- Separates a live welding torch from the robot's tool flange and centres one on the other.
- Datum: the flange's face. The flange is 67.97 mm across for 10 mm behind it, with a 35 mm bore and six 8 mm counterbores in its face.
- The torch's mount is 80 mm across with a 40 mm bore.
- Six M4 screws on a 55 mm circle, from 0°, hold the mount to the flange at 2 N m each. They are insulated from the mount elsewhere.
- A 4 mm ceramic pin at 194° on the same circle sets the torch's angle and stays with this part.
- A 26 mm torch cable passes through the middle.
- 27 N m of twist at peak, 6 kg of tool, metal dust and warmth from the torch.
- 1,500 a year.

It must insulate under clamping force and warmth without creeping, so I use phenolic laminate, turned from tube; the seven holes are then drilled in a jig.

The plate between the two metal faces is 4 mm thick. Metal dust would soon bridge 4 mm at the edge, so the rim is 80 mm across and reaches 4 mm back over the flange. The surface path outside grows to about 8 + 6 = 14 mm.

That rim, bored 68.1, also centres the part on the flange. On the other side a spigot of 39.96, 3 mm high, centres the mount and lengthens the path inside. The bore stays at 35, level with the flange's.

At 2 N m the screws press with about 6 × 2.5 = 15 kN on some 2,260 mm²: 6.6 MPa, low for laminate. Friction then holds 15 × 0.12 × 27 = 49 N m, so the pin in its reamed hole only sets the angle.

The model, in build123d:

```python
"""Insulator. z runs along the flange's axis toward the torch, from the wrist's bending axis (J5); the flange's face, the datum, lies at z = 134."""

import math
from functools import cache
from typing import NamedTuple
from build123d import *

FLANGE_X = 134  # J5 to the tool flange
METRIC = {3: (0.5, 3.4, 5.5, 2.5), 4: (0.7, 4.5, 7, 3), 5: (0.8, 5.5, 8.5, 4), 6: (1, 6.6, 10, 5), 8: (1.25, 9, 13, 6), 10: (1.5, 11, 16, 8), 12: (1.75, 13.5, 18, 10), 16: (2, 18, 24, 14)}
LEAD = 0.5  # lead-in chamfer of bores and spigots
PILOT_PLAY = 0.04  # of a spigot in its bore, taken off the spigot
SMALL_DOWEL = (4, 12)
CUT = Mode.SUBTRACT


class Holes(NamedTuple):
    """A pattern of holes that go down from a plane. kind: drill, ream, tap (d is then the thread) or through."""
    plane: Plane
    points: list
    d: float
    depth: float
    kind: str = "through"
    sink: tuple = ()  # diameter and depth of a counterbore

    @property
    def drill_d(self):
        return round(self.d - METRIC[self.d][0] + 0.01, 1) if self.kind in ("tap", "tap through") else self.d

    @property
    def drill_depth(self):
        return self.depth + (3 * METRIC[self.d][0] if self.kind == "tap" else 0)

    def places(self, lift=0.0):
        return [self.plane.location * Pos(x, y, lift) for x, y in self.points]


def dowel_holes(plane, points, d=SMALL_DOWEL[0], length=SMALL_DOWEL[1]):
    return Holes(plane, points, d, length / 2 + 1, "ream")


def polar(r, angle, about=(0, 0)):
    return about[0] + r * math.cos(math.radians(angle)), about[1] + r * math.sin(math.radians(angle))


def circle_of(d, count, start=0.0, about=(0, 0)):
    return [polar(d / 2, start + k * 360 / count, about) for k in range(count)]


def top(z, x=0, y=0):
    return Plane((x, y, z), (1, 0, 0), (0, 0, 1))


def broken(profile):
    """A turned profile of (diameter, z) or (diameter, z, chamfer), with its chamfers worked in."""
    out = []
    for before, (d, z, *edge), after in zip(profile[-1:] + profile[:-1], profile, profile[1:] + profile[:1]):
        for other in (before, after) if edge else ():
            run = math.hypot((other[0] - d) / 2, other[1] - z)
            out.append((d + (other[0] - d) * edge[0] / run, z + (other[1] - z) * edge[0] / run))
        out += [] if edge else [(d, z)]
    return out


def spun(profile, at=Plane.XY):
    section = Face(Wire.make_polygon([(d / 2, 0, z) for d, z in broken(profile)]))
    return at.location * Solid.revolve(section, 360, Axis.Z)


def turn(profile, at=Plane.XY, mode=Mode.ADD):
    """Revolves a profile about the plane's normal."""
    add(spun(profile, at), mode=mode)


def drill(*patterns):
    """Cuts patterns of holes; blind ones end in the drill's point, threads are at their major diameter."""
    tools = []
    for h in patterns:
        mouth = [(h.sink[0], 0), (h.sink[0], -h.sink[1]), (h.d, -h.sink[1])] if h.sink else [(h.d, 0)]
        pilot = [(h.drill_d, -h.depth), (h.drill_d, -h.drill_depth)] if h.kind == "tap" else []
        point = 0 if "through" in h.kind else h.drill_d / 2 / math.tan(math.radians(70))
        tool = spun([(0, 0), *mouth, (h.d, -h.depth), *pilot, (0, -h.drill_depth - point)])
        tools += [at * tool for at in h.places()]
    add(tools, mode=CUT)


class Wave(NamedTuple):
    d: float  # over the flange
    flange: tuple  # from, to
    circle: float
    screw: int
    count: int
    body: float
    ends: tuple  # of the body
    output: tuple  # diameter, z of its face, diameter of its pilot recess
    taps: tuple  # in the output: circle, thread, count
    bore: float
    input: tuple  # diameter, z of its end
    ratio: int
    torque: int  # rated, N m
    grams: int
    dowel_at: float = 0  # degrees, on the circle of the output's threads

    bolts = property(lambda s: circle_of(s.circle, s.count, 180 / s.count))
    output_holes = property(lambda s: Holes(top(s.output[1]), circle_of(s.taps[0], s.taps[2], 180 / s.taps[2]), s.taps[1], 2 * s.taps[1], "tap"))
    dowel = property(lambda s: dowel_holes(top(s.output[1]), [polar(s.taps[0] / 2, s.dowel_at)]))


WAVE_J6 = Wave(112, (0, 10), 93, 4, 8, 82, (-23, 10), (68, 15, 44), (55, 4, 6), 39, (44, -37), 30, 15, 1150, 14)
WRIST = (61, 109)
J6_TUBE = (35, 38, 76)
J6_OUTPUT_X = WRIST[1] + WAVE_J6.output[1]
TOOL_CIRCLE = 55
TOOL_PIN = [polar(TOOL_CIRCLE / 2, 180 + WAVE_J6.dowel_at)]
FLANGE_HOLES = {"reducer": Holes(top(FLANGE_X), WAVE_J6.output_holes.points, METRIC[4][1], FLANGE_X - J6_OUTPUT_X, sink=(8, 5)),
                "tool": Holes(top(FLANGE_X), circle_of(TOOL_CIRCLE, 6), 4, FLANGE_X - J6_OUTPUT_X, "tap through"),
                "tool's dowel": Holes(top(FLANGE_X), TOOL_PIN, SMALL_DOWEL[0], FLANGE_X - J6_OUTPUT_X, "ream through")}
INSULATOR_T = 4
MOUNT_D = 80
MOUNT_BORE, INSULATOR_END = 40, FLANGE_X + INSULATOR_T
INSULATOR_PROFILE = [(J6_TUBE[0], FLANGE_X), (68.1, FLANGE_X), (68.1, FLANGE_X - 4, LEAD), (MOUNT_D, FLANGE_X - 4, LEAD), (MOUNT_D, INSULATOR_END),
                     (MOUNT_BORE - PILOT_PLAY, INSULATOR_END), (MOUNT_BORE - PILOT_PLAY, INSULATOR_END + 3, LEAD), (J6_TUBE[0], INSULATOR_END + 3)]
INSULATOR_HOLES = [Holes(top(INSULATOR_END), FLANGE_HOLES["tool"].points, METRIC[4][1], INSULATOR_T), Holes(top(INSULATOR_END), TOOL_PIN, SMALL_DOWEL[0], INSULATOR_T, "ream through")]


@cache
def make_insulator():
    with BuildPart() as insulator:
        turn(INSULATOR_PROFILE)
        drill(*INSULATOR_HOLES)
    return insulator.part


result = make_insulator()
```
